Joining a toy figure's body to its two legs, this part lets each leg swing 106 degrees forward and 40 back, holds it at any angle against 0.9 mN·m, and keeps the legs, which are live at 9 V, from touching. From the hip axis and the middle plane: the body's underside is 4.7 mm up, with inward ledges 1.1 thick that end at ±5.6 and close round the part from front and rear; the thighs are cylinders of 3.6 radius from ±0.8 outward, with 3.17 bores that open into a wider window at ±4.8, and a rim ramp 1.3 wide and 0.7 deep that ends in a flat for the backward stop; and a contact 1.8 wide comes down onto each thigh at ±2.3. A thumb can send 18 N down through one leg; 30,000 a year.

The pins stay squeezed for life, so I use transparent ABS, which bears steady stress better than PC. It is injection moulded, with two slides.

A 1.5 mm web stands between the live legs. Hooked rails on the plate reach 0.9 mm over the ledges and are trapped when the body closes. Windows beside the web let the contacts through.

Each pin is two prongs, 0.95 mm thick, with a 0.85 mm slot. A 3.32 mm collar wedges in the 3.17 bore and gives the friction. To let its barb through, each prong bends about 0.3 mm over 4.15 mm: 1.5 × 0.95 × 0.3 / 4.15² = 2.5 % strain, once.

The prongs narrow to a waist so that they bend easily. It stays 1.9 mm deep with a 1.5 mm radius, because the leg's load passes through it: at 18 N perhaps 50 MPa, to be tested. A wedge under the plate's rear bar stops the backward swing.

CAD program (CadQuery, mm):

```python
"""Hip."""

from math import atan, cos, radians, sin, sqrt, tan
import cadquery as cq

PIN_SPRUNG = 0.15
PLATING = 0.015  # on the legs
PLAY = 0.1
LEAD_IN = 0.3
WALL = 1.1
DRAFT = 1.0
INSIDE_R = 0.3
HIP_Z = 11.6
TORSO_Z = 16.3
TORSO_W = 15.5
LEDGE_X = 5.6
PLATE_D, PLATE_H, PLATE_R = 7.9, 2.2, 0.9
PLATE_TOP = TORSO_Z - HIP_Z
GATE_X, GATE_W, GATE_RELIEF = 4.0, 2.0, 0.15  # room on the plate for the stub of the chest's gate
WEB_W, WEB_R = 1.5, 3.9
WEB_HEEL = 1.6  # a flat level with the backs of the legs, on which the seated figure leans
RAIL_L, HOOK_X, RAIL_CHAMFER = 5.6, 6.5, 0.75
RAIL_X = LEDGE_X - PLAY - WALL
PIN_BORE, PIN_END, TUNNEL_X = 3.2, RAIL_X + WALL, RAIL_X - 2 * PLAY
PIN_D, PIN_SLOT, PIN_BEARING_X = PIN_BORE - PLAY, 0.85, 1.5
PRONG_T, WAIST_W, WAIST_X, WAIST_R = 0.95, 1.6, 3.6, 1.5
BRAKE_X, BRAKE_D, BRAKE_W = 4.55, PIN_BORE + PIN_SPRUNG - 2 * PLATING, 2.65  # a collar between two flats
BARB_X, BARB_H = 4.9, 0.35
STOP_ANGLE = 70  # of the face that stops the legs' backward swing, from the top toward the rear
THIGH_R = 3.6
SCOOP_R = THIGH_R + 1.5 * PLAY
THIGH_X = (WEB_W + PLAY) / 2
RAMP_L = 1.3
RAMP_H = 0.7
SIDES = (1, -1)


def both(x, y):
    return [(side * x, y) for side in SIDES]


def web_section():
    """The web seen from the front: thickest at the axis, for draft."""
    slope = tan(radians(DRAFT / 2))
    half = [(WEB_W / 2 - abs(z) * slope, z) for z in (-WEB_R - PLAY, 0, PLATE_TOP)]
    return cq.Workplane("XZ").polyline(half + [(-x, z) for x, z in reversed(half)]).close()


def contact_windows():
    """The contacts' windows between the rails, which widen upward. The web then parts them."""
    top = PLATE_TOP + 3 * WALL
    grow = top * tan(radians(DRAFT / 2))
    return (
        cq.Workplane("XY")
        .rect(2 * (RAIL_X - grow), RAIL_L)
        .workplane(offset=top)
        .rect(2 * RAIL_X, RAIL_L + 2 * grow)
        .loft(ruled=True)
    )


def pin_slot():
    """The slot between two prongs, round at its root."""
    return (
        cq.Workplane("XY", origin=(WEB_W / 2, 0, 0))
        .box(PIN_END - WEB_W / 2, PIN_SLOT, 2 * PIN_D, centered=(False, True, True))
        .edges("|Z and <X")
        .fillet(INSIDE_R + PLAY)
    )


def hip_pins():
    """Each pin is two long, waisted prongs, which close to let their barbs through the leg.

    Their collar then wedges in the bore on the four edges of its flats, 57 degrees from the way that the prongs bend:
    that nearly doubles their push, and with the contact brakes the leg with 4 mN m.
    """
    root = WEB_W / 2
    shank_x, shank_r = root - PLAY / 2, INSIDE_R + PLAY
    prong = (
        cq.Workplane("XY")
        .moveTo(root / 2, 0)
        .lineTo(root / 2, PIN_D / 2 + 2 * INSIDE_R)
        .lineTo(shank_x, PIN_D / 2 + 2 * INSIDE_R)
        .lineTo(shank_x, PIN_D / 2 + shank_r)
        .tangentArcPoint((shank_x + shank_r, PIN_D / 2), relative=False)
        .lineTo(BRAKE_X - PLAY, PIN_D / 2)
        .lineTo(BRAKE_X, BRAKE_D / 2)
        .lineTo(BARB_X, BRAKE_D / 2)
        .lineTo(BARB_X, 0)
        .close()
        .revolve(360, (0, 0, 0), (1, 0, 0))
    )
    # The back of the prong is flat, and runs into the web with a round
    foot = (root, PIN_SLOT / 2 + PRONG_T)
    flat = (
        cq.Workplane("XY")
        .polyline([foot, (BARB_X - LEAD_IN, foot[1]), (BARB_X, PIN_BORE / 2), (BARB_X, PIN_D), (root, PIN_D)])
        .close()
        .extrude(PIN_D, both=True)
        .edges(cq.selectors.NearestToPointSelector((foot[0], foot[1], 0)))
        .fillet(2 * INSIDE_R)
    )
    barb = cq.Workplane("YZ", origin=(BARB_X, 0, 0)).center(BARB_H, 0).circle(PIN_D / 2).extrude(PLAY)
    ramp = cq.Vector(PIN_END - BARB_X - PLAY, -BARB_H, 0)
    barb_end = cq.Solid.extrudeLinear(barb.faces(">X").val(), ramp)
    # Its sides narrow to a round waist, deep enough to carry the leg, and widen again to the collar's flats
    side = [(PIN_BEARING_X, PIN_D / 2), (WAIST_X, WAIST_W / 2), (BRAKE_X - PLAY, BRAKE_W / 2), (PIN_END, BRAKE_W / 2)]
    flanks = (
        cq.Workplane("XZ")
        .polyline(side + [(PIN_END, PIN_D), (PIN_BEARING_X, PIN_D)])
        .close()
        .extrude(PIN_D, both=True)
        .edges(cq.selectors.NearestToPointSelector((WAIST_X, 0, WAIST_W / 2)))
        .fillet(WAIST_R)
        .mirror("XY", union=True)
    )
    rear_half = cq.Workplane("XY").box(2 * PLATE_D, PLATE_D, 2 * PLATE_D, centered=(True, False, True))
    prong = (
        prong.cut(flat)
        .union(barb)
        .union(cq.Workplane(obj=barb_end))
        .cut(flanks)
        .cut(pin_slot())
        .intersect(rear_half)
    )
    return prong.mirror("XZ", union=True).mirror("YZ", union=True)


def pin_tunnels():
    """The room over the pins' ends, open to the rear for the slide that forms it."""
    return (
        cq.Workplane("XY", origin=(TUNNEL_X, -RAIL_L / 2, 0))
        .box(PIN_END - TUNNEL_X, 2 * PLATE_D, SCOOP_R, centered=False)
        .mirror("YZ", union=True)
    )


def leg_stop():
    """A wedge under the plate's rear bar, across the web. It hangs into both thighs' ramps, whose ends land flat on its underside."""
    half = [(THIGH_X, SCOOP_R - RAMP_H), (THIGH_X + RAMP_L, SCOOP_R), (THIGH_X + RAMP_L, PLATE_D / 2)]
    above = (
        cq.Workplane("XY")
        .box(2 * PLATE_D, 2 * PLATE_D, PLATE_D, centered=(True, True, False))
        .rotate((0, 0, 0), (1, 0, 0), 90 - STOP_ANGLE)
    )
    return (
        cq.Workplane("XY")
        .workplane(offset=PLATE_TOP - PLATE_H)
        .polyline(half + [(-x, y) for x, y in reversed(half)])
        .close()
        .extrude(-PLATE_H)
        .intersect(above)
    )


def gate_relief():
    """A shallow step in the front bar, off to one side of the web, which carries the torso."""
    return cq.Workplane("XY", origin=(GATE_X, -PLATE_D / 2, PLATE_TOP)).box(
        GATE_W + 2 * LEAD_IN, PLATE_D - RAIL_L, 2 * GATE_RELIEF
    )


def make_web():
    """The web between the thighs: a disc with a heel, under a bar as deep as the plate."""
    heel = 2 * atan(WEB_HEEL / WEB_R)
    plate_bottom = PLATE_TOP - PLATE_H
    neck = sqrt(WEB_R**2 - plate_bottom**2)
    outline = (
        cq.Workplane("YZ")
        .moveTo(-PLATE_D / 2, PLATE_TOP)
        .lineTo(PLATE_D / 2, PLATE_TOP)
        .lineTo(PLATE_D / 2, plate_bottom)
        .lineTo(neck, plate_bottom)
        .threePointArc((WEB_R, 0), (WEB_R * sin(heel), -WEB_R * cos(heel)))
        .lineTo(WEB_HEEL, -WEB_R)
        .lineTo(0, -WEB_R)
        .threePointArc((-WEB_R, 0), (-neck, plate_bottom))
        .lineTo(-PLATE_D / 2, plate_bottom)
        .close()
        .extrude(WEB_W, both=True)
    )
    return web_section().extrude(PLATE_D / 2, both=True).intersect(outline)


def make_rails():
    """Hooked rails over the torso's ledges."""
    hook = PLATE_TOP + WALL + PLAY
    inner = RAIL_X - PLAY
    return (
        cq.Workplane("XZ")
        .polyline(
            [
                (inner, PLATE_TOP),
                (RAIL_X + WALL, PLATE_TOP),
                (RAIL_X + WALL, hook),
                (HOOK_X, hook),
                (HOOK_X, hook + WALL),
                (inner + RAIL_CHAMFER, hook + WALL),
                (inner, hook + WALL - RAIL_CHAMFER),
            ]
        )
        .close()
        .extrude(RAIL_L / 2, both=True)
        .edges("|X")
        .filter(lambda e: abs(e.Center().z - hook) < PLAY / 2)
        .chamfer(LEAD_IN)
        .mirror("YZ", union=True)
    )


def make_hip():
    # The plate has a window under each hook
    plate = (
        cq.Sketch()
        .rect(TORSO_W, PLATE_D)
        .vertices()
        .fillet(PLATE_R)
        .reset()
        .push(both((RAIL_X + WALL + HOOK_X + PLAY) / 2, 0))
        .rect(HOOK_X + PLAY - RAIL_X - WALL, RAIL_L + 2 * PLAY, mode="s")
        .reset()
    )
    # The thighs turn in a scoop on each side of the web
    scoop = cq.Workplane("YZ").circle(SCOOP_R).extrude(TORSO_W, both=True)
    return (
        cq.Workplane("XY")
        .workplane(offset=PLATE_TOP)
        .placeSketch(plate)
        .extrude(-PLATE_H)
        .cut(scoop)
        .union(make_rails())
        .cut(contact_windows())
        .cut(pin_tunnels())
        .union(make_web())
        .union(leg_stop())
        .union(hip_pins())
        .cut(gate_relief())
    )


result = make_hip()
```
